We need the plate that is the backbone of a walking robot's left foot, 100 a year. Measure from the ankle's roll axis, below the pitch axis: x outward, y back, z up, in mm. The floor is at z −50, and a 5 mm rubber sole, 93 wide and 221 long (y −160 to 61), is glued underneath.

On top stand the ankle drive's mount (y −40 to −28; M4 at x ±28 and 4 mm dowels at ±19, all at y −34) and a heel post (M4 at ±14, dowels at ±6, y 27). Both stand at z −38. The drive, 68 across, lies along the roll axis in front of its mount.

From below, 2.9 mm screws hold the shoe cover at (−20, −140), (20, −120), (−27, 45) and (23, 45), and the drive's cap at (±22, −97). The shoe cover's 2 mm wall runs round the plate down to the sole, flush with the sole's edge.

The ankle can press the toe down with at least 65 N m, and with 94 N m when the toe points fully down. Falls and hard floors are normal.

The toe sets the thickness. With 94 N m at the ankle, the floor pushes on the toe with 94 / 0.156 = 603 N. At the mount's front edge, 116 mm back, that bends the plate with 70 N m. A section 82 wide and 7 thick sees about 105 MPa, which 7075-T6 carries with a large reserve for falls. Seven millimetres also just fills the height between the sole and the mount, and leaves 4 mm under the drive.

The plate is milled from both sides and anodised. Its outline stays 3.5 mm inside the sole's: 2 mm for the shoe cover's wall, and over 1 mm of play. So rubber and cover meet obstacles before the plate does. All screw heads sink into counterbores from below: 4.5 mm deep for the M4, whose heads are 4 mm high, so the sole lies flat. The dowel holes go right through.

A pocket 4.5 mm deep saves weight under the toes only, where the bending has fallen to less than half.

The part in build123d (millimetres):

```python
"""Left foot plate."""

import math
from collections import namedtuple
from dataclasses import dataclass
from functools import cache
from itertools import pairwise
from build123d import *

SOLE_DROP = 50
SLIP = 0.04
CLEAR = {2: 2.4, 2.5: 2.9, 3: 3.4, 4: 4.5, 5: 5.5, 6: 6.6, 8: 9, 2.9: 3.4}  # ISO 273 medium
COUNTERBORE = {2: 4.4, 2.5: 5.2, 3: 6.2, 4: 7.8, 5: 9.5, 2.9: 6.2}
BEARINGS = {"6002": (15, 20.4, 32, 9), "6202": (15, 21.5, 35, 11), "6704": (20, 22.6, 27, 4), "6800": (10, 12.9, 19, 5),
            "6804": (20, 23.7, 32, 7)}  # bore, inner ring, outside, width; all have two rubber seals
X, Y, Z = Vector(1, 0, 0), Vector(0, 1, 0), Vector(0, 0, 1)
CUT = Mode.SUBTRACT
LOW = (Align.CENTER, Align.CENTER, Align.MIN)
Bolts = namedtuple("Bolts", "size length grip spots")  # spots: under each head, z toward the head
Dowels = namedtuple("Dowels", "size length sunk spots")  # spots: on the joint face, z out of the piece that they are pressed into


def facing(point, way, across=None):
    """A place whose z points along way."""
    way = Vector(way)
    return Location(Plane(Vector(point), across or (X if abs(way.X) < 0.5 else Y), way))


def polar(radius, angle):
    return radius * math.cos(math.radians(angle)), radius * math.sin(math.radians(angle))


def bolts(size, length, grip, way, points):
    return Bolts(size, length, grip, [facing(p, way) for p in points])


def dowels(size, length, sunk, way, points):
    return Dowels(size, length, sunk, [facing(p, way) for p in points])


def rod(diameter, z0, z1, at=Location(), mode=Mode.ADD):
    with Locations(*[spot * Pos(0, 0, min(z0, z1)) for spot in (at if isinstance(at, list) else [at])]):
        Cylinder(diameter / 2, abs(z1 - z0), align=LOW, mode=mode)


def bore(diameter, z0, z1, at=Location()):
    rod(diameter, z0, z1, at, CUT)


def outline(*corners):
    """A flat face through (u, v) corners; a third number rounds that corner."""
    with BuildSketch(mode=Mode.PRIVATE) as sketch:
        add(Face(Wire.make_polygon([c[:2] for c in corners])))
        for u, v, *radius in corners:
            if radius and radius[0]:
                fillet(sketch.vertices().sort_by_distance((u, v, 0))[0], radius[0])
    return sketch.sketch_local.face()


def oblong(u0, u1, v0, v1, radius=0):
    return outline((u0, v0, radius), (u1, v0, radius), (u1, v1, radius), (u0, v1, radius))


def belt(*wheels):
    """The face that a belt round (u, v, radius) wheels encloses, taken anticlockwise; radius 0 is a corner."""
    runs = []
    for (u0, v0, r0), (u1, v1, r1) in pairwise(wheels + wheels[:1]):
        out = math.degrees(math.atan2(v1 - v0, u1 - u0) - math.acos((r0 - r1) / math.hypot(u1 - u0, v1 - v0)))
        runs.append((out, Vector(u0, v0) + Vector(polar(r0, out)), Vector(u1, v1) + Vector(polar(r1, out))))
    edges = []
    for (u, v, r), (came, _, start), (goes, end, far) in zip(wheels, runs[-1:] + runs, runs):
        if r:
            middle = Vector(u, v) + Vector(polar(r, came + (goes - came) % 360 / 2))
            edges.append(Edge.make_three_point_arc(start, middle, end))
        edges.append(Edge.make_line(end, far))
    return Face(Wire(edges))


def laid(face, axis, height):
    """A face set square to "x" (drawn in y, z), "y" (drawn in x, z) or "z" (drawn in x, y)."""
    plane, way = {"x": (Plane.YZ, X), "y": (Plane.XZ, Y), "z": (Plane.XY, Z)}[axis]
    return Pos(way * height) * plane.location * face


def slab(face, axis, start, end, mode=Mode.ADD, at=Location()):
    """Extrudes a face along an axis."""
    extrude(at * laid(face, axis, start), end - start, dir=(at * Pos({"x": X, "y": Y, "z": Z}[axis])).position - at.position, mode=mode)


def block(x0, x1, y0, y1, z0, z1, radius=0, mode=Mode.ADD, at=Location()):
    slab(oblong(x0, x1, y0, y1, radius), "z", z0, z1, mode, at)


def clearance(screws, sunk=0):
    """Clearance holes, counterbored over the length sunk."""
    bore(CLEAR[screws.size], -screws.grip - 0.5, 0.5, screws.spots)
    if sunk:
        bore(COUNTERBORE[screws.size], 0, sunk, screws.spots)


def dowel_holes(pins, deep=0):
    """In the piece that slides onto them: that deep, or blind."""
    bore(pins.size + SLIP, 0, deep or pins.length - pins.sunk + 1, pins.spots)


def handed(make):
    """make(1) is the left piece, make(-1) its mirror image."""
    left = cache(make)

    def either(side=1):
        with BuildPart() as piece:
            add(left())
            if side < 0:
                mirror(about=Plane.YZ, mode=Mode.REPLACE)
        return piece.part
    return either


@dataclass(frozen=True)
class Drive:
    name: str
    outside: float
    nose: float
    shoulder: float  # below the output face
    plate: float  # of the link that carries it
    mount: tuple  # thread, length, circle, count
    output: tuple  # thread, circle, count, engagement
    pin: float  # two drive pins on the output circle
    pilot: float
    length: float
    roller: tuple = ()  # crossed-roller bearing: bore, outside, width
    gears: tuple = ()  # planetary: module, teeth of the sun and of a planet's rear and front step, planets, width of a step
    step: float = 0  # seat of the ring gear's flange, below the output face
    ring_screw: tuple = ()  # thread, length, circle, grip, count
    seal: tuple = ()  # shaft, outside, width
    stator: tuple = ()  # outside, bore, length
    magnets: float = 0  # depth of the rotor ring
    balls: tuple = ()  # the rotor's front and rear bearing
    tube: tuple = ()  # outside, bore
    board: float = 0
    cover_screw: tuple = ()  # thread, length, circle
    clamp_screw: tuple = ()  # thread, and the angles on the output circle
    encoder: tuple = ()  # outside of its two magnet discs, and the circle that their chips lie on
    leads: tuple = ()  # a phase lead over its insulation, and the circle on which the leads leave the winding
    grooves: tuple = ()  # rows of cooling grooves: the first one's upper flank, count, pitch, depth
    relief: tuple = ()  # pockets between the housing's mounting screws: width, depth, and degrees of arc
    rim_relief: float = 0  # width of the pockets between the cover's screws

    @property
    def teeth(self):
        """Sun, fixed ring and output ring. The sun and the fixed ring mesh with the planets' rear step, the output ring with their front step."""
        _, sun, rear, front, _, _ = self.gears
        return sun, sun + 2 * rear, sun + rear + front

    @property
    def carrier_ratio(self):
        """Turns of the motor for one of the planet carrier."""
        sun, fixed, _ = self.teeth
        return 1 + fixed / sun

    @property
    def ratio(self):
        if not self.gears:
            return -WAVE_RATIO
        (_, _, rear, front, _, _), (_, fixed, output) = self.gears, self.teeth
        return self.carrier_ratio / (1 - fixed * front / (output * rear))

    @property
    def roller_end(self):
        return -LIP_END - self.roller[2]

    @property
    def hub_face(self):
        """Of the reducer's output, whose spigot enters the roller bearing."""
        return self.roller_end + HUB_SPIGOT

    @property
    def ball_end(self):
        return self.hub_face - BEARINGS[self.balls[0]][3]

    @property
    def rows(self):
        """Front and rear face of the planets' front step, and of their rear step."""
        start, wide = self.ball_end - 2, self.gears[5]
        return (start, start - wide), (start - wide - 0.5, start - 2 * wide - 0.5)

    @property
    def ring_face(self):
        return self.rows[1][0] + 0.2 if self.gears else REGISTER - self.step

    @property
    def partition(self):
        """The seal plate's front face."""
        return self.rows[1][1] - 2 if self.gears else -self.step - self.ring_screw[3]

    @property
    def seal_end(self):
        return self.partition - PARTITION - (2.2 if self.gears else 0)

    @property
    def stator_face(self):
        return -self.step - self.ring_screw[3] - self.ring_screw[0] - WINDING_GAP

    @property
    def rear(self):
        return COVER_DEPTH + SHIELD_DEPTH - self.length

    @property
    def seat(self):
        """From the output face to the near face of the carrying plate."""
        return self.shoulder - self.plate


LIP_END = 3
HUB_SPIGOT = 1.5
PARTITION = 1.2
SHIELD_DEPTH = 7
COVER_DEPTH = 6.5
WINDING_GAP = 1
WAVE_RATIO = 100
REGISTER = 2.5
SMALL = Drive("Small", 68, 53, 11, 5, (3, 10, 60, 6), (3, 24, 4, 5), 4, 14, 70,
              roller=(32, 48, 8), step=29.5, ring_screw=(3, 12, 54, 6.5, 8), seal=(15, 21, 3), stator=(60, 44, 14), magnets=3,
              balls=("6800", "6800"), tube=(7, 4), board=54, cover_screw=(2, 14, 64), clamp_screw=(2.5, (72, 108, 252, 288)), encoder=(30, 22.5),
              leads=(1.8, 45), grooves=((-20, 2, 4.5, 4), (-31.5, 6, 2.7, 2.2)))  # the second row runs together into a waist
FOOT_FACE = -22
SOLE_THICK = 5
FOOT_THICK = 7
FOOT_TOP = SOLE_THICK + FOOT_THICK - SOLE_DROP
MOUNT_REAR = FOOT_FACE - SMALL.seat
FOOT_WHEELS = [(-14, -128, 32), (15, -108, 32), (10, 31, 30), (-14, 31, 30)]  # the sole's outline: x, y, radius
MOUNT_BOLTS = bolts(4, 10, 2.5, -Z, [(x, MOUNT_REAR - 6, FOOT_TOP - 2.5) for x in (-28, 28)])
MOUNT_PINS = dowels(4, 8, 4, -Z, [(x, MOUNT_REAR - 6, FOOT_TOP) for x in (-19, 19)])
HEEL_Y, HEEL_THICK = 22, 10  # the post that carries the roll axis' second bearing
HEEL_BOLTS = bolts(4, 10, 2.5, -Z, [(x, HEEL_Y + HEEL_THICK / 2, FOOT_TOP - 2.5) for x in (-14, 14)])
HEEL_PINS = dowels(4, 8, 4, -Z, [(x, HEEL_Y + HEEL_THICK / 2, FOOT_TOP) for x in (-6, 6)])
SHOE_SCREWS = bolts(2.9, 9.5, 3, -Z, [(x, y, FOOT_TOP - 3) for x, y in ((-20, -140), (20, -120), (-27, 45), (23, 45))])
DRIVE_CAP_SCREWS = bolts(2.9, 9.5, 3, -Z, [(x, -97, FOOT_TOP - 3) for x in (-22, 22)])


def foot_outline(inset):
    return belt(*[(x, y, r - inset) for x, y, r in FOOT_WHEELS])


@handed
def make_foot_plate():
    with BuildPart() as plate:
        slab(foot_outline(3.5), "z", FOOT_TOP - FOOT_THICK, FOOT_TOP)
        block(-30, 12, -132, -104, FOOT_TOP - 4.5, FOOT_TOP, 8, CUT)  # only under the toes, where the plate is bent less than half as much as at the mount
        for pins in MOUNT_PINS, HEEL_PINS:
            dowel_holes(pins, FOOT_THICK)
        for screws in MOUNT_BOLTS, HEEL_BOLTS, SHOE_SCREWS, DRIVE_CAP_SCREWS:
            clearance(screws, FOOT_THICK - screws.grip)
    return plate.part


result = make_foot_plate(1)
```
